At each foot of a drone, a leg meets a skid. The joint is made of two pieces, one on each side; please design them so that one piece serves both sides.

Datum: where the tubes' axes cross.

- Skid: 18 mm tube, running through, with a 3.4 mm hole across it at the datum.
- Leg: 18 mm tube, at right angles to the skid, starting 10 mm from the datum. Not drilled.
- The ground lies 14 mm below the skid's axis, and foam sleeves start 33 mm to one side.
- In a bad landing one foot takes the whole 271 N, at 22° to the leg.
- Mud, spray, rinse water. The owner replaces bent legs himself, with a hex key and a spanner.
- 16,000 a year.

Two shells that close round both tubes come off sideways, so a bent leg is freed without pulling the foam off the skid. Each half is symmetrical about the leg, so the same moulding turned over makes the other side, and one tool makes them all. PA6-GF30 doesn't corrode and gives a little under shock.

The shells are 25 mm across round the skid, a 3.5 mm wall, which keeps them 1.5 mm off the ground, and 24.6 mm across round the leg, a 3.3 mm wall. They are 44 mm long on the skid and reach 42 mm up the leg, so they hold 32 mm of it.

The halves stop 0.8 mm apart, so the bolts squeeze the tubes and not each other. Two M3 bolts sit in the corners between leg and skid and pull on both. A third passes through the skid and stops it turning or sliding. If a hard landing drives the leg through its grip, it meets the skid after 1 mm.

The part in build123d (millimetres):

```python
"""Tee half. The skid runs along x and the leg along y."""

import math
from build123d import *

UP = (Align.CENTER, Align.CENTER, Align.MIN)
SIDES = (-1, 1)
CLEAR = {3: 3.4, 4: 4.5, 5: 5.5}  # clearance holes, ISO 273 medium
DRAFT = 0.6
SPLIT = 0.4  # each half of a split clamp stands so far off the tube's axis
LUG_D = 9
LUG_WEB = 3
LEG_D = 18
TEE_D, TEE_L, TEE_H, TEE_BOLT, TEE_BOSS_H, TEE_SEAT = 25, 44, 42, 15.5, 5.5, 12.8


def sin(angle):
    return math.sin(math.radians(angle))


def cos(angle):
    return math.cos(math.radians(angle))


def tan(angle):
    return math.tan(math.radians(angle))


def polar(radius, angle):
    return radius * cos(angle), radius * sin(angle)


def facet_plane(heading, reach, height, lean):
    """A facet's plane, with its normal outward and its x level."""
    return Plane((*polar(reach, heading), height), (-sin(heading), cos(heading), 0), (*polar(cos(lean), heading), sin(lean)))


def wrapped(circles):
    """The face inside a taut band round circles (x, y, radius), which are listed anticlockwise."""
    pairs = list(zip(circles, circles[1:] + circles[:1]))
    normals = [math.degrees(math.atan2(b[1] - a[1], b[0] - a[0]) - math.acos((a[2] - b[2]) / math.dist(a[:2], b[:2]))) for a, b in pairs]
    with BuildSketch() as face:
        with BuildLine():
            for (a, b), normal, after in zip(pairs, normals, normals[1:] + normals[:1]):
                Line(*[Vector(c[:2]) + Vector(polar(c[2], normal)) for c in (a, b)])
                CenterArc(b[:2], b[2], normal, (after - normal) % 360)
        make_face()
    return face.sketch


TEE_BOLTS = [(s * TEE_BOLT, TEE_BOLT) for s in SIDES]

with BuildPart() as half:
    Cylinder(TEE_D / 2, TEE_L + 2, rotation=(0, 90, 0))
    Cylinder(TEE_D / 2 - 0.2, TEE_H + 1, rotation=(-90, 0, 0), align=UP)
    with BuildSketch():
        add(wrapped([(x, y, LUG_D / 2 + 1) for x, y in TEE_BOLTS]))
    extrude(amount=SPLIT + LUG_WEB, taper=DRAFT)
    with Locations(*TEE_BOLTS):
        Cone(LUG_D / 2, LUG_D / 2 - TEE_BOSS_H * tan(2 * DRAFT), SPLIT + TEE_BOSS_H, align=UP)
    Cone(LUG_D / 2, LUG_D / 2 - TEE_SEAT * tan(2 * DRAFT), TEE_SEAT, align=UP)  # seats the bolt through the skid
    split(bisect_by=Plane.XY.offset(SPLIT), keep=Keep.TOP)
    for heading, reach in ((0, TEE_L / 2), (180, TEE_L / 2), (90, TEE_H)):
        split(bisect_by=facet_plane(heading, reach, 0, 2 * DRAFT), keep=Keep.BOTTOM)
    Cylinder(LEG_D / 2, 2 * TEE_L, rotation=(0, 90, 0), mode=Mode.SUBTRACT)
    with Locations((0, LEG_D / 4)):
        Cylinder(LEG_D / 2, TEE_H, rotation=(-90, 0, 0), align=UP, mode=Mode.SUBTRACT)
    with Locations((0, 0), *TEE_BOLTS):
        Cylinder(CLEAR[3] / 2, 2 * TEE_D, mode=Mode.SUBTRACT)

result = half.part
```
